A bolt-cutter jaw hangs by its tail from this bolt, swinging through about 70 degrees under a load of 5.2 kN. The tail is 8 mm thick and sits between two cheeks that measure 16.3 mm over their outer faces, all bored 8.0 mm; behind the far cheek go a 1.6 mm washer and an M6 lock nut 7 mm high. The joint needs 0.3 mm of end float however hard the nut is tightened, must come apart with ordinary spanners when jaws are replaced, and gets wet. The count is 100,000 a year.

The bore sets the journal at 7.9 mm. In double shear it has 98 mm², so 5.2 kN gives only 53 MPa, and the pressure on the jaw tail is 82 MPa. Wear matters more than strength here, so the journal is hardened and runs plain through both cheeks.

It is 16.6 mm long and ends in a square shoulder. The washer stops there, which leaves the 0.3 mm of float whatever the torque. The M6 end takes the length to 27 mm, just past the nut.

The hexagon is 11 mm across flats, which leaves 1.5 mm of seat round an 8 mm bore. It is 4 mm high, with a shallow dish in its top.

The bolt is cold headed in 23MnB4, its hexagon trimmed and its thread rolled. After hardening it gets 5 µm of zinc, thin enough for the fit.

CAD program (CadQuery, mm):

```python
"""Tail bolt."""

from math import cos, radians
import cadquery as cq

CHEEK_T, SLOT_W, END_FLOAT = 4, 8.3, 0.3
FORK_T = SLOT_W + 2 * CHEEK_T
JOINT_AF, HEAD_H, DISH_D, DISH_DEPTH = 11, 4, 8, 0.3
JOINT_HOLE, JOINT_PLAY, JOINT_L = 8, 0.1, 27
JOINT_PLAIN = FORK_T + END_FLOAT  # the nut is tightened on the journal's shoulder, and can't pinch the fork
JOINT_M = 6


def hexagon_profile(across_flats):
    """The round, chamfered head (r, z) that a hexagon is trimmed from."""
    corner = across_flats / 2 / cos(radians(30))
    return [(corner, 0), (corner, HEAD_H - 0.5), (across_flats / 2 - 0.1, HEAD_H)]


def hexagon(across_flats):
    prism = cq.Workplane("XY").polygon(6, across_flats / cos(radians(30))).extrude(HEAD_H)
    return (
        cq.Workplane("XZ")
        .polyline([(0, 0), *hexagon_profile(across_flats), (0, HEAD_H)])
        .close()
        .revolve(360, (0, 0), (0, 1))
        .intersect(prism)
    )


def stem(d, plain, thread, length):
    """A bolt below its head: a plain journal, a square shoulder, and the thread with a chamfered tip."""
    journal = cq.Workplane("XY").circle(d / 2).extrude(-plain)
    return (
        cq.Workplane("XY")
        .circle(thread / 2)
        .extrude(-length)
        .faces("<Z")
        .edges()
        .chamfer(0.6)
        .union(journal)
    )


dish = cq.Workplane(
    obj=cq.Solid.makeCone(DISH_D / 2 - 1, DISH_D / 2, DISH_DEPTH, pnt=cq.Vector(0, 0, HEAD_H - DISH_DEPTH))
)

bolt = (
    hexagon(JOINT_AF)
    .cut(dish)
    .union(stem(JOINT_HOLE - JOINT_PLAY, JOINT_PLAIN, JOINT_M, JOINT_L))
)

result = bolt
```
